On a small indoor drone, an M3 stud ends 4 mm above the top of the propeller guard. Something must cover that end, hold the guard down and take the touch when the nose rises against a ceiling.

- Seat: the guard's flat boss, 9 mm across, with a 4.5 mm metal sleeve flush in its middle, round the stud.
- The blade circle passes 7.4 mm from the stud's axis; nothing may reach over it.
- Push from above: up to 20 N, the thrust left over at full throttle.
- It must come off again for changing the guard.
- Temperatures from -29 to +49 °C, with splashes.
- Two per aircraft, so 600 a year.

The piece is a blind cap that screws onto the stud. At 8 mm across it stays within the 9 mm boss and 3.4 mm clear of the blade circle.

A thread cut in plastic would wear with repeated removal, so the underside has a seat for a heat-set M3 insert, 4 mm in diameter and 4 mm deep. That matches the 4 mm of stud and leaves a 2 mm wall round it. A narrower bore runs 2 mm further for the stud's tip, and 1.5 mm of solid roof closes the top, which gives a height of 7.5 mm.

Sintered PA12 is tough enough for a 20 N push and won't scratch a ceiling as a bare steel stud would. It needs no tool at 600 a year. The top edge has a 0.3 mm chamfer.

The rotors' shaking calls for thread lock on the stud, and fingers can't break that loose on a smooth 8 mm round. So that the cap comes off again, it has two flats for a 6 mm spanner over its top 3.5 mm. They are 5.8 mm across, since sintering can leave them 0.2 mm oversize. They stop level with the insert's inner end and leave 1.2 mm of wall round the narrower bore.

The part in CadQuery (millimetres):

```python
"""Ring bumper."""

import cadquery as cq

INSERT_L = {2: 3, 2.5: 3.5, 3: 4, 4: 6}  # heat-set inserts; their hole is 1 over the thread
LEAD_IN = 0.3
POST_CHAMFER = 0.3
BUMPER_D, BUMPER_H = 8, 7.5
FLATS_AF, FLATS_H = 5.8, 3.5  # for a 6 mm spanner; they stop level with the insert's inner end


def insert_hole(body, thread, beyond=2):
    """The seat of a heat-set insert, and room for the screw's tip behind it."""
    return (
        body.faces("<Z").workplane(origin=(0, 0, 0))
        .cboreHole(thread + 0.4, thread + 1, INSERT_L[thread], depth=INSERT_L[thread] + beyond)
        .faces("<Z").edges(cq.selectors.RadiusNthSelector(0)).chamfer(LEAD_IN)
    )


bumper = (
    cq.Workplane("XY")
    .circle(BUMPER_D / 2).extrude(BUMPER_H)
    .faces(">Z").workplane(origin=(0, 0, 0))
    .rarray(FLATS_AF + BUMPER_D, 1, 2, 1).rect(BUMPER_D, BUMPER_D).cutBlind(-FLATS_H)
    .faces(">Z").edges().chamfer(POST_CHAMFER)
)

result = insert_hole(bumper, 3)
```
